Cover for the right end of a wall-standing battery module, 380 mm high and 170 mm deep. It hides handle and cables. Datum: end wall (out), front face (back), underside (up).

- Room: 50 mm out; other covers above and below.
- Catch rail, face 165.5 back: windows 6 × 9.6 mm, centred 9 out, 70, 190 and 310 up.
- Handle, 35.5 out: hole 7.5 mm, 29 back, 360 up, for a rubber bush 5 × 8 × 6.
- Pin 6 mm, 15 long, 66 back, 15.5 up, in a rubber bush 5.85 × 8 × 6, glued into the cover.
- Knob: 57 back, 190 up, sweeps 46 mm, 36 out; fingers need 12 mm round it.
- Cables and a tie plate cross top and bottom, 54 to 153 back, up to 26 out.
- Vent area at least 9,000 mm², slots too narrow for fingers.
- Off by hand, about 60 N; no visible fixings. Outdoors. 40,000 a year.

Hooks, pegs, slots and shell can all come from one mould, which suits 40,000 a year. Flame-retardant PC-ABS is tough enough for hooks that bend at each removal. The wall is 2.5 mm, and the shell reaches 45 mm out.

Three hooks have sloped tips that start 2 mm forward of the catch rail, so they find it when the cover comes on slightly askew. Their barbs have a 50° ramp, and a firm pull bends them free without a tool.

The front edge is held by a peg for the handle's bush and a socket round the pin's bush, so the rubber takes up play. The socket is 0.2 to 0.3 mm wider than the pin's bush, and glue fills that gap.

The knob's opening is 76 mm, which leaves about 15 mm for fingers, and a collar that stands 1.5 mm inward stiffens its edge. Eight rows of 19 slots, 3 × 23 mm, give 152 × 69 = 10,488 mm². Ribs run between the rows.

Notches in top and bottom, 108 mm long and 31.5 mm deep, pass the cables. Their sides lean 3° where the mould halves shut.

The part in build123d (millimetres):

```python
"""Right cover. x = 0 is the end wall, z = 0 the underside; y = 0 is the middle of the depth, so the front face is y = -85."""

import math
from build123d import *

WIDTH, DEPTH, HEIGHT = 700, 170, 380
FRONT, REAR, MID = -DEPTH / 2, DEPTH / 2, HEIGHT / 2
RIGHT = 1
BOTH = (-1, 1)
BOX_W = 610
RIM_Y = REAR - 4.5
COVER_W, COVER_R, COVER_T, COVER_DRAFT = (WIDTH - BOX_W) / 2, 15, 2.5, 0.6
SEAM = 0.5
SHUT_OFF = 3  # lean of the edges along which the halves of a mould shut
SLOT_W, SLOT_H, SLOT_PITCH, SLOT_COUNT, SLOT_Y = 3, 23, 7.1, 19, 6.5
ROW_PITCH, ROW_COUNT, FIELD_OFF = 29, 4, 105.5
VENT_ROWS = [MID + field * FIELD_OFF + (k - (ROW_COUNT - 1) / 2) * ROW_PITCH for field in BOTH for k in range(ROW_COUNT)]
OPENING_D, OPENING_DEEP = 76, 4
RIB_T, RIB_H, RIB_Y, RIB_Z, COVER_BLEND = 1.4, 4, 74.5, [MID + j * z for j in BOTH for z in (45, FIELD_OFF)], 0.7  # inside a cover
NOTCH_Y, NOTCH_L, NOTCH_OUT = 22, 108, 31.5  # leads pass from module to module
CATCH_Z = [MID + k * 120 for k in (-1, 0, 1)]
CATCH_WINDOW = (9, 6, 9.6)  # out, long, high
HOOK_W, HOOK_T, HOOK_TIP, BARB, BARB_W, BARB_ANGLE = 14, 2.4, 3.5, 1.5, 8, 50
HOOK_LEAD = 2  # a hook finds its catch from so far aside
HOOK_Y = RIM_Y - HOOK_LEAD
PEG_Y = -56
PEG_D = 5
PEG_RIB = 1.5
PEG_SHOULDER = 12
SOCKET_D, SOCKET_BORE, SOCKET_TIP = 11.2, 8.3, 7
SLEEVE_L = 6
HANDLE_Y = -19
HANDLE_OUT = 35.5
GRIP_HOLE_Z = 360
FOOT_Z = 15.5
KNOB_Y = -28
UP = (Align.CENTER, Align.CENTER, Align.MIN)
DOWN = (Align.CENTER, Align.CENTER, Align.MAX)


def lean(high, angle=SHUT_OFF):
    """How far a drafted face strays over its height."""
    return high * math.tan(math.radians(angle))


def block(x, y, z):
    """A box between two values on each axis."""
    low, high = (Vector(*(pick(span) for span in (x, y, z))) for pick in (min, max))
    return Solid.make_box(*(high - low), Plane(low))


def cover_body(inset, past):
    """The cover's drafted outside, or with an inset the room in it, which runs past the rear edge."""
    with BuildPart() as body:
        with BuildSketch(Plane.YZ.offset(SEAM)):
            with Locations((FRONT + inset, MID)):
                Rectangle(DEPTH + past, HEIGHT - 2 * (SEAM + inset), align=(Align.MIN, Align.CENTER))
        extrude(amount=COVER_W - SEAM - inset, taper=COVER_DRAFT)
        fillet(body.faces().sort_by(Axis.X)[-1].edges().sort_by(Axis.Y)[0], COVER_R - inset)
        if inset:
            fillet([e for e in body.edges() if abs(e.center().Z - MID) > FIELD_OFF and e.center().X > COVER_T and e.center().Y < RIB_Y], COVER_BLEND)
    return body.part


def cover_notches():
    """The room of the notches in a cover's top and bottom; they open toward the housing."""
    with BuildPart() as room:
        with BuildSketch(Plane(origin=(NOTCH_OUT / 2, NOTCH_Y, MID), x_dir=(0, -1, 0), z_dir=(0, 0, 1))) as notch:
            Trapezoid(NOTCH_L + 2 * lean(NOTCH_OUT), NOTCH_OUT, 90 - SHUT_OFF)
            fillet(notch.vertices().group_by(Axis.Y)[-1], 3)
        extrude(amount=MID + COVER_T, both=True)
    return room.part


def cover_ribs(lining):
    """Four ribs between the rows of slots, run out into the front corner, and one along the open rear edge."""
    wall = cover_body(COVER_T / 2, COVER_T)
    with BuildPart() as ribs:
        with BuildSketch(lining):
            with Locations(*[(z, (FRONT + RIB_Y) / 2) for z in RIB_Z]):
                Rectangle(RIB_T, RIB_Y - FRONT)
        extrude(amount=RIB_H, taper=1)
        with BuildSketch(lining):
            with Locations((MID, RIB_Y)):
                Rectangle(HEIGHT, RIB_T)
        extrude(amount=RIB_H, taper=1)
        add(wall, mode=Mode.INTERSECT)
    return ribs.part


def end_cover():
    """A right-hand cover without its slots; the end wall is x = 0."""
    inner = COVER_W - COVER_T
    lining = Plane(origin=(inner, 0, 0), x_dir=(0, 0, 1), z_dir=(-1, 0, 0))  # sketched as z, y
    hold, ribs = CATCH_WINDOW[0] + CATCH_WINDOW[1] / 2, cover_ribs(lining)
    ramp = lambda y: (hold - 0.05 - y / math.tan(math.radians(BARB_ANGLE)), RIM_Y + y)
    tip, crest = (HOOK_TIP, HOOK_Y), (hold - 2, RIM_Y + BARB)
    with BuildPart() as cover:
        add(cover_body(0, 0))
        add(cover_body(COVER_T, COVER_T), mode=Mode.SUBTRACT)
        add(cover_notches(), mode=Mode.SUBTRACT)
        add(ribs)
        with BuildSketch(lining):  # hooks
            with Locations(*[(z, HOOK_Y) for z in CATCH_Z]):
                Rectangle(HOOK_W, HOOK_T)
        extrude(amount=inner - HOOK_TIP, taper=COVER_DRAFT)
        with BuildSketch(*[Plane.XY.offset(z) for z in CATCH_Z]):  # barbs, with a steep ramp to pull off
            Polygon(tip, ramp(-HOOK_LEAD), ramp(BARB), (HOOK_TIP, crest[1]), align=None)
        extrude(amount=BARB_W / 2, both=True)
        with BuildSketch(*[Plane.XY.offset(z) for z in CATCH_Z]):  # one flat lead-in over hook and barb
            Polygon(tip, crest, (HOOK_TIP, crest[1]), align=None)
        extrude(amount=HOOK_W / 2, both=True, mode=Mode.SUBTRACT)
        for wide, turn in ((PEG_SHOULDER, 0), (PEG_D + 1, 90)):  # a cross that seats on the handle, and the peg on it
            with BuildSketch(lining):
                with Locations((GRIP_HOLE_Z, PEG_Y)):
                    Rectangle(wide, PEG_RIB, rotation=turn)
            extrude(amount=inner - HANDLE_OUT, taper=COVER_DRAFT)
        with Locations(lining.location * Pos(GRIP_HOLE_Z, PEG_Y)):
            Cone(PEG_D / 2 + 0.08, PEG_D / 2 - 0.08, inner - HANDLE_OUT + SLEEVE_L, align=UP)
            Cone(PEG_D / 4 - 0.1, PEG_D / 4 + 0.1, inner - HANDLE_OUT + SLEEVE_L, align=UP, mode=Mode.SUBTRACT)
        with Locations(lining.location * Pos(FOOT_Z, HANDLE_Y)):  # socket for the housing's pin
            Cone(SOCKET_D / 2, SOCKET_D / 2 - 0.35, inner - SOCKET_TIP, align=UP)
            Cone(SOCKET_BORE / 2 - 0.35, SOCKET_BORE / 2, inner - SOCKET_TIP, align=UP, mode=Mode.SUBTRACT)
    return cover.part


def vent_slots(side, rows):
    """The rooms of the slots, in rows at the given heights."""
    columns = [SLOT_Y + (k - (SLOT_COUNT - 1) / 2) * SLOT_PITCH for k in range(SLOT_COUNT)]
    wall = (side * (COVER_W - COVER_T - 1), side * (COVER_W + 1))
    return [block(wall, (y - SLOT_W / 2, y + SLOT_W / 2), (z - SLOT_H / 2, z + SLOT_H / 2)) for y in columns for z in rows]


with BuildPart() as cover:
    add(end_cover())
    with Locations(Plane.YZ.offset(COVER_W).location * Pos(KNOB_Y, MID)):  # collared opening for the knob
        Cone(OPENING_D / 2 + 1.4, OPENING_D / 2 + 1.6, OPENING_DEEP, align=DOWN)
        Cone(OPENING_D / 2 - 0.1, OPENING_D / 2, OPENING_DEEP, align=DOWN, mode=Mode.SUBTRACT)
    add(vent_slots(RIGHT, VENT_ROWS), mode=Mode.SUBTRACT)

result = cover.part
```
